Hoses and wires cross from one equipment box of a glass lifter to the other, past a head that turns between them. They need a guard over the crossing.

Datum: the head's axis and the front face of the steel plate behind it. x runs across, h away from the axis, f forward from the plate.
- Head: sweeps a radius of 74 mm from the plate to f = 46, and more beyond that.
- Frame beam: its flat side is at h = 117.8.
- Two cable saddles on the plate, around x = ±80: 42 mm high, from h = 78.5 to 105.5.
- Boxes: their side walls stand at x = ±95 where f = 45, and lean inward toward the plate. Openings there can follow the guard. The walls end 2.3 mm short of the plate, and belong to covers that come off before the guard.
- Front limit: f = 65.
- The plate has M5 threads at x = ±66, h = 64.
- Knocks from hands and panes, rain. It comes off for repairs.
- 600 a year.

This is a light guard in a tight corner, so I make it from 1.52 mm DC01 sheet, laser-cut, bent twice and painted.

In section it is a step. The front wall stands at f = 45, so its inside clears the 42 mm saddles by 1.5 mm. The shelf lies at h = 75, just outside the head's sweep and 2 mm under the saddles. The wall's free edge stops 0.5 mm short of the beam, which closes the top without a joint. Both ends stay open, and at 194 mm the guard reaches just into the boxes' openings.

The second bend turns down two tabs that lie flat on the plate, each with a 5.5 mm hole for its screw. A full-width flange would run into the head. Even the tabs need their inner corners cut off at 45 degrees: a square corner would lie 69 mm from the axis, while the cut one stays 80 mm away.

Two screws hold it.

The part in OpenSCAD (millimetres):

```openscad
// Duct. A step between the boxes; hoses and wires cross behind it.
//
// x is the brief's x, and z is its h. y runs from the front limit back to the plate's face at y = 65, so f = 65 - y.

$fn = 96;

SIDES = [1, -1];
T_COVER = 1.52;
RAIL = 44.45;
RAIL_Z = 140;
RAIL_IN = RAIL_Z - RAIL / 2;
INDEX_Y = 65;
RECESS_Z = 75;
DUCT_Y = 20;
DUCT_HALF = 97;
DUCT_SCREW = [66, 64];

seat = INDEX_Y - T_COVER;

function arc(c, r, from, to) =
    let (n = $fn / 4)
    [for (i = [0 : n]) let (a = from + (to - from) * i / n) c + r * [cos(a), sin(a)]];

// Section of sheet bent at a radius of its thickness, drawn in y and z.
module folded(t) {
    top = RAIL_IN - 0.5;
    front = [DUCT_Y + 2 * t, RECESS_Z + 2 * t];  // bend centres
    back = [seat - t, RECESS_Z - t];
    polygon(concat(
        [[DUCT_Y, top]],
        arc(front, 2 * t, 180, 270),
        arc(back, t, 90, 0),
        [[seat, 48], [seat + t, 48]],
        arc(back, 2 * t, 0, 90),
        arc(front, t, 270, 180),
        [[DUCT_Y + t, top]]
    ));
}

// Tab on the +x side, drawn in x and z; only its two lower inner corners are round.
module tab() {
    intersection() {
        offset(r = 4) offset(delta = -4)
            polygon([[50, 100], [50, 63], [65, 48], [90, 48], [90, 100]]);
        translate([40, 40]) square([40, 50]);
    }
}

difference() {
    rotate([90, 0, 90])
        linear_extrude(height = 2 * DUCT_HALF, center = true)
            folded(T_COVER);

    // two tabs are left
    translate([0, seat - T_COVER, 0])
        mirror([0, 1, 0]) rotate([90, 0, 0])
            linear_extrude(height = 3 * T_COVER)
                difference() {
                    square([4 * DUCT_HALF, 4 * RAIL_IN], center = true);
                    for (s = SIDES) scale([s, 1]) tab();
                }

    for (s = SIDES)
        translate([s * DUCT_SCREW[0], seat, DUCT_SCREW[1]])
            rotate([90, 0, 0])
                cylinder(d = 5.5, h = 6 * T_COVER, center = true);
}
```
